Job: hold a drone's folding arm straight, tightened and freed by a bare or gloved hand with about 3 N m. Quantity: 18,000 a year.

Measured along the arm, x outward from the hinge station:
- The fixed half has an outside trapezoidal thread, core 42.4 mm, 46 mm over the crests, pitch 3, four turns from x = 12.5. Behind it a 48 mm ring ends at x = 10.5.
- The two halves meet at x = 26.
- The folding half has a flange 42 mm across from x = 26 to 32, then a 36 mm barrel to x = 68. An O-ring at x = 60 stands out to 37 mm, and should be squeezed lightly for drag.

To fold the arm, the piece backs off outward along the barrel and the 30 mm tube behind it. The joint bends with 42 N m at worst. It works in dust and chemical mist.

Bending of 42 N m across a face 42 mm wide tries to open the joint with about 1 kN on one side. A full ring can take that wherever it comes, so the piece is a sleeve with a shoulder at x = 32 that pulls on the flange.

It is moulded in PA6-GF30 with a plain bore, and the thread is chased on a lathe. That avoids an unscrewing core, but the tool needs somewhere to run out: a 5 mm relief groove lies between thread and shoulder. Both ends of the thread are countersunk 30 degrees to below its root, so that it starts easily and has no feather edge.

The front is 53 mm across, which leaves about 3 mm of wall behind the thread. The tail narrows to follow the barrel and carries 18 ribs for the hand. Its bore is 36.4 mm at the mouth and squeezes the O-ring by about 0.25 mm on the radius.

The part in CadQuery (millimetres):

```python
"""Lock sleeve."""

import math
import cadquery as cq

DRAFT = 0.6  # mouldings, degrees
THREAD_FLANK, THREAD_CREST = 15, 0.3  # trapezoidal; the crest's width is a share of the pitch
RELIEF_W = 5  # inside threads are chased into a relief groove, in place of an unscrewing core
THREAD_CHAMFER = 30  # both ends of an inside thread are countersunk to below its root
JOINT_X = 26
HINGE_D = 42.4
LOCK_PITCH, LOCK_TURNS, LOCK_FROM = 3, 4, 12.5
LOCK_THREAD = (HINGE_D, LOCK_PITCH, 1.8, 0.25)  # Tr 46 x 3: core, pitch, depth and gap
SLEEVE_FROM, SLEEVE_SHOULDER, SLEEVE_TO, SLEEVE_D, SLEEVE_RIBS = 12, 32, 64, 53, 18
TIP_D = 36


def lean(depth, angle=DRAFT):
    return depth * math.tan(math.radians(angle))


def rod(a, b, d, end_d):
    """A cone from point a to point b."""
    way = cq.Vector(*b) - cq.Vector(*a)
    return cq.Workplane(obj=cq.Solid.makeCone(d / 2, end_d / 2, way.Length, cq.Vector(*a), way))


def barrel(profile):
    """Revolves (x, radius) about X."""
    return cq.Workplane("XZ").polyline(profile).close().revolve(360, (0, 0, 0), (1, 0, 0))


def helical(crest, width, foot, pitch):
    """One whole right-hand turn of a trapezoid that is so wide at its crest's radius."""
    half = width / 2 + lean(crest - foot, THREAD_FLANK)
    path = cq.Wire.makeHelix(pitch, pitch, foot)
    return (
        cq.Workplane("XZ")
        .polyline([(foot, half), (crest, width / 2), (crest, -width / 2), (foot, -half)])
        .close()
        .sweep(path, isFrenet=True)
    )


def nut_sizes(form):
    """An inside thread's radii at crest and root, and its groove's width at the root."""
    core, pitch, depth, gap = form
    return core / 2 + gap, core / 2 + depth + gap, THREAD_CREST * pitch + 0.4 * gap


def nut_shift(form):
    """How far an inside thread lies off the middle of its backlash when it is drawn tight."""
    return 0.4 * form[-1]


def nut_chamfer(form):
    """The outer radius and the length of the chamfers at an inside thread's ends."""
    crest, root, _ = nut_sizes(form)
    return root + 0.1, lean(root + 0.1 - crest, THREAD_CHAMFER)


SLEEVE_RELIEF = SLEEVE_SHOULDER - 0.5 - RELIEF_W

r, tail, bore = SLEEVE_D / 2, TIP_D / 2 + 2.8, TIP_D / 2 + 0.2
nut, root, width = nut_sizes(LOCK_THREAD)
mouth, (outer, run) = nut + lean(JOINT_X - SLEEVE_FROM), nut_chamfer(LOCK_THREAD)

sleeve = barrel([
    (SLEEVE_FROM, 0), (SLEEVE_FROM, r), (SLEEVE_SHOULDER + 2, r - 0.25),
    (SLEEVE_SHOULDER + 6, tail + 1.2), (SLEEVE_TO, tail), (SLEEVE_TO, 0),
]).faces(">X").edges().fillet(1.2)

rib = rod((SLEEVE_SHOULDER + 1, 0, tail + 1.2), (SLEEVE_TO - 3, 0, tail - 0.1), 4.4, 3)
for k in range(SLEEVE_RIBS):
    sleeve = sleeve.union(rib.rotate((0, 0, 0), (1, 0, 0), 360 * (k + 0.5) / SLEEVE_RIBS))

sleeve = sleeve.cut(barrel([
    (SLEEVE_FROM, 0), (SLEEVE_FROM, outer), (SLEEVE_FROM + run, mouth),
    (SLEEVE_SHOULDER, nut - lean(SLEEVE_SHOULDER - JOINT_X)),
    (SLEEVE_SHOULDER, bore + lean(SLEEVE_TO - SLEEVE_SHOULDER)), (SLEEVE_TO, bore), (SLEEVE_TO, 0),
]))

# the relief groove, then the thread
sleeve = sleeve.cut(barrel([
    (SLEEVE_RELIEF - run, 0), (SLEEVE_RELIEF - run, nut), (SLEEVE_RELIEF, outer),
    (SLEEVE_RELIEF + RELIEF_W, outer), (SLEEVE_RELIEF + RELIEF_W, 0),
]))
coil = helical(root, width, nut - 0.5, LOCK_PITCH).val()
for turn in range(-1, LOCK_TURNS + 2):
    x = LOCK_FROM + nut_shift(LOCK_THREAD) + turn * LOCK_PITCH
    across = cq.Plane(origin=(x, 0, 0), xDir=(0, 1, 0), normal=(1, 0, 0))
    sleeve = sleeve.cut(cq.Workplane(obj=coil.moved(cq.Location(across))))

result = sleeve
```
